- Passes torque from the belt pulley of a drill press to a spindle that slides through it, and keeps belt pull off that spindle.
- Datum: underside of the lower bearing; heights upward.
- Bearings in the head: two 6203 (17 x 40 x 12 mm), at 0 to 12 and 20 to 32 mm, with a spacer between.
- Pulley: bore tapered 1:20, 22 mm at height 38, upper face at 81.5 mm. An M18 x 1.5 left-hand nut, 8 mm high, draws it on.
- Spindle: 11.4 mm across, with four grooves 3 mm wide, 8.6 mm across their floors. Its top end drops from 95 to 15 mm.
- Room: the circlip on top of the quill rises to 6 mm below the datum; the lid is at 98 mm.
- Load: 6.9 N m, and an estimated 220 N of belt pull at heights from 25 to 75 mm. Up to 2,509 rpm.
- 5,000 a year, greased.

At full stroke the spindle's end is only 15 mm above the datum, so the driving keys must sit at the very bottom of the sleeve. They run from 1 mm below the datum to 27 mm above it. About 15 mm stay engaged: 6,900 / (4 × 15 × 1.2 × 5.1) = 19 MPa. Above them the bore opens to 12 mm, so the broach cuts only 28 mm of length.

The sleeve is turned from C45. Both bearings sit on one 17 mm seat, between a 22 mm shoulder and a circlip. With the belt on the top step, bending just above the keys is 220 × 48 / 363 mm³ = 29 MPa.

The pulley's cone is turned with the thread, held on the finished bearing seat, so the pulley runs true. The thread begins 0.5 mm below the pulley's upper face, after a 4 mm relief. The nut therefore tightens on the pulley and not on the end of the thread.

CAD program (build123d, mm):

```python
"""Drive sleeve. Origin at its lower end, 3 mm below the underside of the lower bearing. Four keys in its bore drive the sliding spindle."""

import math
from build123d import *

PLAY = 0.05  # on each side, between the spindle and the bore and beside the keys
CIRCLIP = {12: (11.5, 1.1), 17: (16.2, 1.1), 40: (42.5, 1.85)}  # grooves to DIN 471 and 472: diameter, width
BEARING = {6201: (12, 18.4, 32, 10), 6203: (17, 24.4, 40, 12), 6204: (20, 28.6, 47, 14)}  # bore, inner ring, outside, width
QUILL_TOP = 145  # top of the raised quill, over the head's underside; SLEEVE_LOW, _BEARING_Z, _SHOULDER, _TOP and _CONE are heights over it too
SHAFT_FIT = 0.006
EASED = 0.04
SPLINES = 4
SPLINE_D = 11.4
SPLINE_ROOT = 8.6
SPLINE_W = 3
SLEEVE_LOW, SLEEVE_BEARING_Z, SLEEVE_SPACER, SLEEVE_TOP = QUILL_TOP + 4, QUILL_TOP + 7, 8, 243
SLEEVE_SHOULDER = SLEEVE_BEARING_Z + 2 * BEARING[6203][3] + SLEEVE_SPACER
SLEEVE_BORE = 12
SLEEVE_KEYED = (2, 30)
SLEEVE_CONE, SLEEVE_CONE_D, SLEEVE_TAPER, SLEEVE_THREAD, SLEEVE_RELIEF = (190, 229), 22, 1 / 20, 18, (15.8, 4)
CUT = Mode.SUBTRACT
Z = Vector(0, 0, 1)


def tan(angle):
    return math.tan(math.radians(angle))


def outline(corners, plane=Plane.XY, grow=0):
    """A closed sketch through corners (u, v) or (u, v, radius), grown all round if asked."""
    points, ends = [Vector(c[0], c[1]) for c in corners], []
    for k, corner in enumerate(corners):
        p = points[k]
        a, b = (points[k - 1] - p).normalized(), (points[(k + 1) % len(points)] - p).normalized()
        if len(corner) == 2:
            ends.append((p, None, p))
        else:
            r, half = corner[2], math.acos(a.dot(b)) / 2
            ends.append((p + a * (r / math.tan(half)), p + (a + b).normalized() * (r / math.sin(half) - r), p + b * (r / math.tan(half))))
    with BuildSketch(plane) as sketch:
        with BuildLine():
            for (start, middle, end), following in zip(ends, ends[1:] + ends[:1]):
                if middle is not None:
                    ThreePointArc(start, middle, end)
                if (following[0] - end).length > 1e-5:
                    Line(end, following[0])
        make_face()
        if grow:
            offset(amount=grow, kind=Kind.INTERSECTION)
    return sketch.sketch


def turned(profile, at=(0, 0, 0), way=Z, mode=Mode.ADD):
    """Revolves a profile of (r, z) or (r, z, radius) about an axis."""
    frame = Plane(origin=at, z_dir=way)
    return revolve(outline(profile, Plane(frame.origin, frame.x_dir, -frame.y_dir)), Axis(at, way), mode=mode)


def drill(at, way, d, depth):
    """A blind hole that ends in the drill's point."""
    turned([(0, 0), (d / 2, 0), (d / 2, depth), (0, depth + d / 2 / tan(59))], at, way, CUT)


def spline_hole():
    """The broached bore of the drive sleeve, with its keys."""
    with BuildSketch() as hole:
        Circle((SPLINE_D + 2 * PLAY) / 2)
        with PolarLocations(SPLINE_ROOT / 2 + 1.2, SPLINES):
            Rectangle(2, SPLINE_W - 2 * PLAY, mode=CUT)
    return hole.sketch


seat, cone, thread, (groove, width) = (BEARING[6203][0] + SHAFT_FIT) / 2, SLEEVE_CONE_D / 2, SLEEVE_THREAD / 2, CIRCLIP[17]
clip, shoulder, top, relief = SLEEVE_BEARING_Z - SLEEVE_LOW, SLEEVE_SHOULDER - SLEEVE_LOW, SLEEVE_TOP - SLEEVE_LOW, SLEEVE_RELIEF[0] / 2
lead, (z0, z1) = (BEARING[6203][0] - EASED) / 2, (z - SLEEVE_LOW for z in SLEEVE_CONE)
with BuildPart() as sleeve:
    turned([(0, 0), (lead - 0.5, 0), (lead, 0.5), (lead, clip - width), (groove / 2, clip - width), (groove / 2, clip), (seat, clip), (seat, shoulder),
            (cone, shoulder), (cone, z0), (cone - (z1 - z0) * SLEEVE_TAPER / 2, z1), (relief, z1), (relief, z1 + SLEEVE_RELIEF[1]),
            (thread, z1 + SLEEVE_RELIEF[1]), (thread, top - 1), (thread - 1, top), (0, top)])
    drill((0, 0, 0), Z, SLEEVE_BORE, SLEEVE_KEYED[0])
    drill((0, 0, top), -Z, SLEEVE_BORE, top - SLEEVE_KEYED[1])
    extrude(spline_hole(), top, mode=CUT)

result = sleeve.part
```
